- Short upright in the low wall under a machine's loading opening.
- Below: a kerb of hollow section, 63.5 mm deep, its top 114.3 above the floor. Above: a sill beam, also 63.5 deep, its underside at 967.6. The post stands between them, flush with both faces.
- Thin ribbed wall panels are fixed to it on the left and right.
- The sill beam also carries the top of a stair. Reckon with 2.5 kN straight down on each post, and 1 kN from a knock against the wall at mid-height.
- Chips inside, people outside.
- 24 a year.

The knock decides, not the stair. 1 kN in the middle of 853 mm is 213 N m. A 63.5 square tube with a 3.2 wall and rounded corners has 14.2 cm³, so it sees 15 MPa. The stair's 2.5 kN adds about 3 MPa, and a post this short won't buckle.

A thinner section would carry it too. But 63.5 sits flush between kerb and beam on both faces, gives the panels a flat edge to be welded to, and 3.2 mm stands a weld without burning through.

So the part is one square saw cut at each end, 853.3 long, with no holes. It is welded to kerb and beam and painted afterwards.

The part in FreeCAD (millimetres):

```python
"""Sill post."""

import FreeCAD as App
import Part
from FreeCAD import Vector

TUBE_WALL, TUBE_CORNER = 3.2, 5
POST, KERB = 63.5, 114.3  # square tube of posts and rails; height of the bottom rails
SILL_Z, SILL_BEAM = 1120, 152.4
UNDER_SILL = (KERB, SILL_Z - SILL_BEAM)


def rounded_bar(length, high, corner):
    """A square bar along x, centred on the origin, with its long edges rounded."""
    bar = Part.makeBox(length, high, high, Vector(-length / 2, -high / 2, -high / 2))
    return bar.makeFillet(corner, [e for e in bar.Edges if e.BoundBox.XLength > length / 2])


length = UNDER_SILL[1] - UNDER_SILL[0]
high = POST

outside = rounded_bar(length, high, TUBE_CORNER)
inside = rounded_bar(length, high - 2 * TUBE_WALL, TUBE_CORNER - TUBE_WALL)
tube = outside.cut(inside)

result = tube
Part.show(result)
```
